A vacuum valve shuts when this part is drawn forward 10 mm, pressing a flat rubber ring, 2 mm thick with 9 mm bore and 32 mm outside, by 0.3 mm onto a seat. The seat's lip is 25.6 mm inside and 26.6 mm outside. With the valve open, the end face of the 8 mm rod that carries the part stands 1.5 mm in front of the seat plane, and an M5 stud 10 mm long projects from it. Behind the seat the passage is 38 mm wide, and a foam wall stands 22 mm behind the seat plane. Vacuum of up to 0.8 bar pulls the part onto the seat with about 40 N, and the rod adds up to 61 N. Air must not leak along the thread. The quantity is 400 a year.

The part moves at every grip, so it should be light: in aluminium 6061-T6 it weighs about 11 g, against 35 g in brass. Apart from a screwdriver slot its faces are round, so it is turned from bar.

A 32 mm disc, 4 mm thick, backs the whole rubber ring. It sits on a 12 mm hub, 13.2 mm long, which puts the rubber 9.7 mm behind the lip when open. The hub tapers to the rod's 8 mm at its front, to ease the air past. The part ends 6.3 mm before the foam.

The ring stretches over the hub into a groove of 9 mm root, 2 mm wide, right against the disc. The groove holds it when the valve opens, along with the bond.

The M5 thread is blind, so no air passes through. A screwdriver slot in the rear face lets the fitter tighten the part on its stud.

The part in CadQuery (millimetres):

```python
"""Poppet.

z runs rearward from the front end, which bears on the rod's end face; with the valve open, the seat plane lies at z = 1.5.
CYLINDER_END and the values in _Y count the same way, but from a plane 82 mm in front of the seat.
"""

import math
import cadquery as cq

POINT_ANGLE = 140
LEAD_IN = 1
SEAT_Y = 82
CYLINDER_END = 30.5
SUCTION_STROKE = 10
HUB_D = 12
ROD_D = 8
ROD_L = 50
ROD_Y, ROD_THREAD = CYLINDER_END, (5, 11.5, 4.2, 13)  # d, depth, core, drilled
POPPET_D, POPPET_T, SEAL_T, SEAL_SQUEEZE, SEAL_BORE, DRIVER_SLOT = 32, 4, 2, 0.3, 9, 1.5
POPPET_Y, SEAL_Y = ROD_Y + ROD_L, SEAT_Y + SUCTION_STROKE - SEAL_SQUEEZE
POPPET_HUB = SEAL_Y + SEAL_T - POPPET_Y


def turned(points):
    """Revolves corners (radius, z) about z."""
    return cq.Workplane("XZ").polyline(points).close().revolve(360, (0, 0, 0), (0, 1, 0))


def tapped(thread):
    """The tool for a tapped hole that runs up from the origin."""
    d, depth, core, drilled = thread
    tip = drilled + core / 2 / math.tan(math.radians(POINT_ANGLE / 2))
    return turned([(0, 0), (d / 2, 0), (d / 2, depth), (core / 2, depth), (core / 2, drilled), (0, tip)])


def poppet_profile():
    """The poppet's half section, with the seal's groove in the hub."""
    r, hub, top = POPPET_D / 2, HUB_D / 2, POPPET_HUB + POPPET_T
    root, low = SEAL_BORE / 2, POPPET_HUB - SEAL_T
    return [
        (0, 0),
        (ROD_D / 2, 0),
        (hub, POPPET_T),
        (hub, low),
        (root, low),
        (root, POPPET_HUB),
        (r, POPPET_HUB),
        (r, top - LEAD_IN),
        (r - LEAD_IN, top),
        (0, top),
    ]


driver_slot = (
    cq.Workplane("XY")
    .workplane(offset=POPPET_HUB + POPPET_T)
    .slot2D(HUB_D, DRIVER_SLOT)
    .extrude(DRIVER_SLOT, both=True)
)

result = turned(poppet_profile()).cut(tapped(ROD_THREAD)).cut(driver_slot)
```
